This is the white front of a serving robot's upper body: the face of a slim column that widens below into a band round a dish tub. x runs rearward from the drive axle, z up from the floor.
- Extent: z 262 to 960. At the foot it reaches x -248 to 244 and y ±214; at z 750 y ±78.
- Black shells adjoin along a line through x/z -30/321, -152/388, -204/556, -208/750, -190/960, with 1.4 mm lips outside.
- Frame supports: tops at z 323, M4, at (20, ±199), (219, ±60).
- Frame tabs: front faces at x -203, y ±58, z 615, 810, 915; 3.5 mm screws from behind.
- Front fittings: a 56 mm ring light at z 640, fixed 76 mm apart; a 64 mm wide, 2 mm thick stripe from there down; an ornament on two 3 mm pegs, 70 apart, at z 910.
- Food spills, wiping. 1,500 a year.

Column front and band could be two pieces, but a joint would run across the most visible face and catch food. One ABS moulding in white avoids it, and 1,500 a year carry the mould.

Its size sets the wall. From a gate under the front of the lower edge the melt runs about 780 mm to the back of the band. At 4 mm that is 195 times the wall; at 3 mm it would be 260.

Four lugs, 3 mm thick, lie on the frame's supports and take M4 screws. Six bosses meet the tabs on the column. Along the black shells the edge continues as a tongue, 5 mm higher round the tub, 3.5 mm further back on the column and set 1.7 mm in, so that it lies behind their lips and hides the gap.

The stripe lies in a recess 3.7 mm deep at its middle, and the wall behind it is carried inward to stay 3 mm thick. The stripe is flat and the face is round: beside the ring light a recess of 2.5 mm would be only 0.8 mm deep at its edges, and the stripe would stand out 1.2 mm there and catch food. At 3.7 mm the edges are 2 mm deep there, and the stripe lies flush with them. Lower down the face is flatter: at the foot the edges are 2.8 mm deep, and the stripe lies 0.8 mm behind them. That step runs upright and is wiped along its length. The ring light sits 1.2 mm behind the face to match, and its bosses with it. At the stripe's round top a step of 1.7 mm is left; it faces down, so nothing settles on it. The recess's sides widen outward by 1 degree, like the bosses; without draft they would scrape as the mould opens.

At the foot the wall behind the stripe reaches 6.7 mm in from the face, and the front edge of the frame's deck, at z 264 to 268, lies 7 mm in. A gap of 0.3 mm is too little for a welded frame. The frame's designer is asked to cut that edge straight over its middle 72 mm, 1.2 mm back at the most, which leaves 1.5 mm. The ring light gets a 56.6 mm hole with two bosses behind it. No groove crosses the shell for looks: even one 0.6 mm wide and 0.4 mm deep would catch food where no cloth reaches, on the very face that is to be free of joints.

The model, in CadQuery:

```python
"""Body shell."""

import math

import cadquery as cq

CLEAR = {3: 3.4, 4: 4.5, 5: 5.5, 6: 6.6, 8: 9, 10: 10.5}  # clearance holes by thread
PILOT = {2.9: 2.3, 3.5: 2.8}  # holes for thread-forming screws
WALL = 3  # behind the stripe; elsewhere BODY_WALL
LAP, LAP_LIP, LAP_PLAY = 5, 1.4, 0.3  # at a seam the lower shell's tongue rises behind the upper shell's lip
BOND = 0.1  # glue line
DRAFT, PIN_DRAFT = 1, 0.6  # bosses and the stripe's recess; cored holes
FAR = 400  # reaches past any shell
SIDES = (-1, 1)  # left, right
BODY_ROWS = [(240, -248.6, 246, 215, 60, 0.79, 0.79), (290, -247.2, 241, 213, 60, 0.79, 0.79), (321, -246.3, 234, 210, 60, 0.79, 0.80),
             (356, -245.3, 220, 200, 20, 0.77, 0.84), (388, -244.4, 150, 175, -62, 0.75, 0.66), (425, -243.4, 0, 146, -135, 0.70, 0.40),
             (458, -242.4, -75, 124, -175, 0.66, 0.38), (490, -241.5, -116, 110, -192, 0.63, 0.42), (520, -240.7, -146, 102, -199, 0.62, 0.48),
             (556, -239.7, -159, 93, -202, 0.62, 0.54), (640, -237.3, -162, 82, -205, 0.65, 0.56), (750, -234, -163, 78, -207, 0.67, 0.56),
             (850, -230, -162, 83, -204, 0.68, 0.56), (910, -226, -159, 91, -198, 0.68, 0.56), (960, -220, -154, 100, -188, 0.68, 0.56),
             (990, -214, -148, 107, -180, 0.68, 0.56)]
PARTING_LEAN, PARTING_BLEND = 1.2, 0.03  # the body falls away from its widest line
DECK_Z = 264
DECK_T = 4
DECK_TOP = DECK_Z + DECK_T
TAB_X = -203
TAB_Y = 58
TAB_Z = (615, 810, 915)
SHELL_PILLAR = 55
SHELL_LUGS = [(x, s * y) for x, y in ((20, 199), (219, 60)) for s in (1, -1)]
LUG_W, LUG_T = 11, 3
BODY_Z, NECK_Z = 262, 960
BODY_WALL = 4  # the melt runs 780 from the gate to the back of the band
LUG_TOP = DECK_TOP + SHELL_PILLAR + LUG_T
COAMING_Z = LUG_TOP - LAP  # top of the white band round the tub
FLANK_LAP = 3.5  # of the tongue, along x
FLANK = [(-30, COAMING_Z), (-70, 324), (-104, 337), (-127, 356), (-152, 388), (-177, 427), (-192, 460), (-200, 495), (-204, 556), (-207, 656),
         (-208.5, 750), (-205.5, 852), (-200, 910), (-190, 960), (-180, 1000)]  # where white meets black
STRIPE_W = 64
STRIPE_SINK = 3.7  # at the middle; the face is round, so the edges are 2 deep beside the ring light
STRIPE_PLAY = 0.3
RING_X = -237.3
RING_Z = 640
RING_D = 56
STRIPE_LEAN = 1.62
STRIPE_PLANE = cq.Plane(
    origin=(RING_X, 0, RING_Z),
    xDir=(0, -1, 0),
    normal=(-math.cos(math.radians(STRIPE_LEAN)), 0, math.sin(math.radians(STRIPE_LEAN))),
)
RING_SINK = 1.2  # the ring light lies so far behind the face, to match the stripe
RING_DEEP, RING_EAR_T, RING_SCREWS = 13, 2, 76
BOW_Z = 910
BOW_KNOT_X = -230
BOW_PEGS = 70
PEG_D = 3
BOSS_D = 7
DOWN = (0, 0, -1)
AHEAD = (-1, 0, 0)
ASTERN = (1, 0, 0)


def between(rows, z):
    """The row at height z, on curves that pass through the given rows and never overshoot them."""
    z = min(max(z, rows[0][0]), rows[-1][0])
    rates = [[(v - u) / (b[0] - a[0]) for u, v in zip(a, b)] for a, b in zip(rows, rows[1:])]
    slopes = [rates[0], *([2 * p * q / (p + q) if p * q > 0 else 0 for p, q in zip(a, b)] for a, b in zip(rates, rates[1:])), rates[-1]]
    k = min(sum(r[0] <= z for r in rows), len(rows) - 1) - 1
    h = rows[k + 1][0] - rows[k][0]
    t = (z - rows[k][0]) / h
    return [(1 + 2 * t) * (1 - t) ** 2 * a + t * (1 - t) ** 2 * h * p + t * t * (3 - 2 * t) * b + t * t * (t - 1) * h * q
            for a, b, p, q in zip(rows[k], rows[k + 1], slopes[k], slopes[k + 1])]


def section(rows, z, inset=0, lean=0):
    """The outline at height z, inset square to the skin: a front and a rear half that meet at the widest line."""
    near = [(between(rows, z + inset * math.sin(a)), inset * math.cos(a)) for a in (math.radians(d) for d in range(-80, 81, 4))]
    most, least = (max, min) if inset >= 0 else (min, max)
    front, rear, half = most(r[1] + d for r, d in near), least(r[2] - d for r, d in near), least(r[3] - d for r, d in near)
    mid, *fullness = between(rows, z)[4:]
    edges = []
    for tip, full in zip((front, rear), fullness):
        reach = 3 * full * (tip - mid)
        side, nose = cq.Vector(mid, half, z), cq.Vector(tip, 0, z)
        leave = cq.Vector(reach, -abs(reach) * math.tan(math.radians(lean)), 0)
        arrive = cq.Vector(0, -3 * full * half, 0)
        knots = [(0, side, cq.Vector(reach, 0, 0))]
        if lean:  # the flank takes up its lean just past the widest line
            t = PARTING_BLEND
            knots.append((t, side + (nose - side) * (t * t * (3 - 2 * t)) + leave * (t * (1 - t) ** 2) + arrive * (t * t * (t - 1)),
                          (nose - side) * (6 * t * (1 - t)) + leave * ((1 - t) * (1 - 3 * t)) + arrive * (t * (3 * t - 2))))
        knots += [(1, nose, arrive), *((2 - t, cq.Vector(p.x, -p.y, z), cq.Vector(-v.x, v.y, 0)) for t, p, v in knots[::-1])]
        steps, points, tangents = map(list, zip(*knots))
        edges.append(cq.Edge.makeSpline(points, tangents=tangents, parameters=steps, scale=False))
    return cq.Wire.assembleEdges(edges)


def skin(rows, inset=0, count=2, lean=0):
    """A solid lofted through count sections at even steps along the skin."""
    z0, z1 = rows[0][0], rows[-1][0]
    fine = [between(rows, z0 + (z1 - z0) * k / 400) for k in range(401)]
    run = [0]
    for a, b in zip(fine, fine[1:]):
        run.append(run[-1] + math.hypot(b[0] - a[0], b[1] - a[1], (b[2] - a[2]) / 2, b[3] - a[3]))
    heights = []
    for s in (run[-1] * k / (count - 1) for k in range(count)):
        i = min(sum(r <= s for r in run), 400) - 1
        heights.append(fine[i][0] + (fine[i + 1][0] - fine[i][0]) * (s - run[i]) / (run[i + 1] - run[i]))
    return cq.Solid.makeLoft([section(rows, z, inset, lean) for z in heights])


def taper(point, way, d, length, draft=DRAFT):
    """A boss or pin of diameter d at point, which widens by its draft along way."""
    point, way = cq.Vector(*point), cq.Vector(*way)
    if draft:
        return cq.Solid.makeCone(d / 2, d / 2 + length * math.tan(math.radians(draft)), length, point, way)
    return cq.Solid.makeCylinder(d / 2, length, point, way)


def pilot(point, way, screw, depth=30):
    """The cored hole for a thread-forming screw."""
    return taper(point, way, PILOT[screw] + 0.1, depth, -PIN_DRAFT)


def body_skin(inset):
    return cq.Workplane(obj=skin(BODY_ROWS, inset, 44, PARTING_LEAN))


def white_side(lapped=False):
    """All that lies ahead of and below the line where white meets black; if lapped, the line where the white shell's tongue ends."""
    line = [(x + lapped * FLANK_LAP, z + lapped * LAP) for x, z in FLANK]
    return (
        cq.Workplane("XZ")
        .spline(line, tangents=[(-1, 0), (0.3, 1)])
        .lineTo(-FAR, line[-1][1])
        .lineTo(-FAR, 0)
        .lineTo(FAR, 0)
        .lineTo(FAR, line[0][1])
        .close()
        .extrude(FAR, both=True)
    )


def flank_lap(inset):
    """The white side, and its tongue behind the lips of the tub and the column back."""
    return white_side().union(white_side(True).intersect(body_skin(inset)))


def stripe_recess(grow=0):
    middle = cq.Plane(
        origin=STRIPE_PLANE.toWorldCoords((0, STRIPE_W / 2 - FAR, 0)),
        xDir=STRIPE_PLANE.yDir,
        normal=STRIPE_PLANE.zDir,
    )
    length, width = (size + 2 * (STRIPE_PLAY + grow) for size in (2 * FAR, STRIPE_W))
    depth = STRIPE_SINK + grow + 20
    spread = 2 * depth * math.tan(math.radians(DRAFT))
    return (
        cq.Workplane(middle)
        .workplane(offset=-STRIPE_SINK - grow)
        .slot2D(length, width)
        .workplane(offset=depth)
        .slot2D(length + spread, width + spread)
        .loft(ruled=True)
    )


tabs = [(TAB_X, s * TAB_Y, z) for z in TAB_Z for s in SIDES]
ring = [(RING_X + RING_SINK + RING_DEEP - RING_EAR_T, 0, RING_Z + s * RING_SCREWS / 2) for s in SIDES]

# they lie on the frame's supports
lugs = (
    cq.Workplane("XY", origin=(0, 0, LUG_TOP + 1))
    .pushPoints([(x + 15, y) for x, y in SHELL_LUGS if abs(x) > abs(y)])
    .slot2D(30 + LUG_W, LUG_W)
    .pushPoints([(x, y + math.copysign(15, y)) for x, y in SHELL_LUGS if abs(x) <= abs(y)])
    .slot2D(30 + LUG_W, LUG_W, 90)
    .extrude(-LUG_T - 1)
)

bosses = [taper(p, AHEAD, BOSS_D, 40) for p in tabs] + [taper(p, AHEAD, BOSS_D - 1, 20) for p in ring]
room = body_skin(BODY_WALL).cut(stripe_recess(WALL)).cut(lugs).cut(cq.Workplane().newObject(bosses))

white = flank_lap(LAP_LIP + LAP_PLAY)
for x, y, z in tabs:
    white = white.union(cq.Workplane(obj=taper((x + 1, y, z), AHEAD, BOSS_D + 2, 20, 0)))

tab_limit = skin(BODY_ROWS, WALL - 0.3, 44, PARTING_LEAN)
holes = [
    taper((RING_X - 10, 0, RING_Z), ASTERN, RING_D + 2 * STRIPE_PLAY, 20, 0),
    *(taper((BOW_KNOT_X - 5, s * BOW_PEGS / 2, BOW_Z), ASTERN, PEG_D + 2 * BOND, 25, 0) for s in SIDES),
    *(pilot(p, AHEAD, 3.5).intersect(tab_limit) for p in tabs),
    *(pilot(p, AHEAD, 2.9, 6.5) for p in ring),
    *(taper((x, y, LUG_TOP + 1), DOWN, CLEAR[4], LUG_T + 2, 0) for x, y in SHELL_LUGS),
]

shell = (
    body_skin(0)
    .cut(room)
    .intersect(white)
    .intersect(
        cq.Workplane("XY", origin=(0, 0, BODY_Z)).box(2 * FAR, 2 * FAR, NECK_Z - BODY_Z, centered=(True, True, False))
    )
    .cut(stripe_recess())
    .cut(cq.Workplane().newObject(holes))
)

result = shell
```
